This cover shuts the lower end of a 25 mm air cylinder and stops its piston. Heights are from the cover's outer face.
- It sits in a 27 mm bore, between a circlip at height 0 and a step at height 4. Above the step the bore is 25 mm.
- It seals with an O-ring 24 × 1.5.
- A 2 mm air hole enters through the wall, centred at height 5.5, and must stay open with the piston down.
- The piston lands with a 20.6 mm rubber ring, which stands 1.5 mm out of its underside and whose face must stop at height 5.
- Loads: 15 bar proof pressure over the whole face; 378 N from the piston at 10 bar.
- 1,500 a year.

On a plain flat disc the rubber ring would stop at the step, and the piston's underside at height 5.5, across the upper half of the air hole. So the disc carries a raised pad, 1 mm high and 22 mm across, which stops the underside at height 6.5, level with the hole's upper edge. The pad supports the whole rubber ring and leaves a 1.5 mm wide channel round itself, into which the hole opens.

The flange is 26.88 mm across and 4 mm thick, to fill the space between circlip and step. Its O-ring groove, 2 mm wide, lies at mid-thickness. The groove's floor is 1.2 mm from the bore wall, which squeezes the 1.5 mm cord by 20 %.

Bending is slight: as a 4 mm plate supported at its rim, it sees about 1.24 × 1.5 × 13.5² / 4² = 21 MPa at proof.

All of it is round, so it is turned from 6061-T6 bar and anodised. The edges beside the circlip and step are broken by only 0.2 mm, to keep their bearing width.

The part in OpenSCAD (millimetres):

```openscad
// End cover 25.

$fn = 96;

EDGE = 0.3;  // broken edge
SQUARE_EDGE = 0.2;  // an edge that lies against a retaining ring or a narrow step
SEAT_PLAY = 0.12;
GLAND_DEPTH = 1.2;
GLAND_WIDTH = 2;
END_FLANGE = 4;
END_PAD = 1;
PAD_MARGIN = 1;
bumper = 20;
seat = 27;

// The pad stops the piston clear of the feed hole
flange = (seat - SEAT_PLAY) / 2;
pad = bumper / 2 + PAD_MARGIN;
height = END_FLANGE + END_PAD;

module profile() {
    polygon([
        [0, 0],
        [flange - SQUARE_EDGE, 0],
        [flange, SQUARE_EDGE],
        [flange, END_FLANGE - SQUARE_EDGE],
        [flange - SQUARE_EDGE, END_FLANGE],
        [pad, END_FLANGE],
        [pad, height - EDGE],
        [pad - EDGE, height],
        [0, height]
    ]);
}

module gland() {
    translate([seat / 2 - GLAND_DEPTH, (END_FLANGE - GLAND_WIDTH) / 2])
        square([GLAND_DEPTH, GLAND_WIDTH]);
}

rotate_extrude()
    difference() {
        profile();
        gland();
    }
```
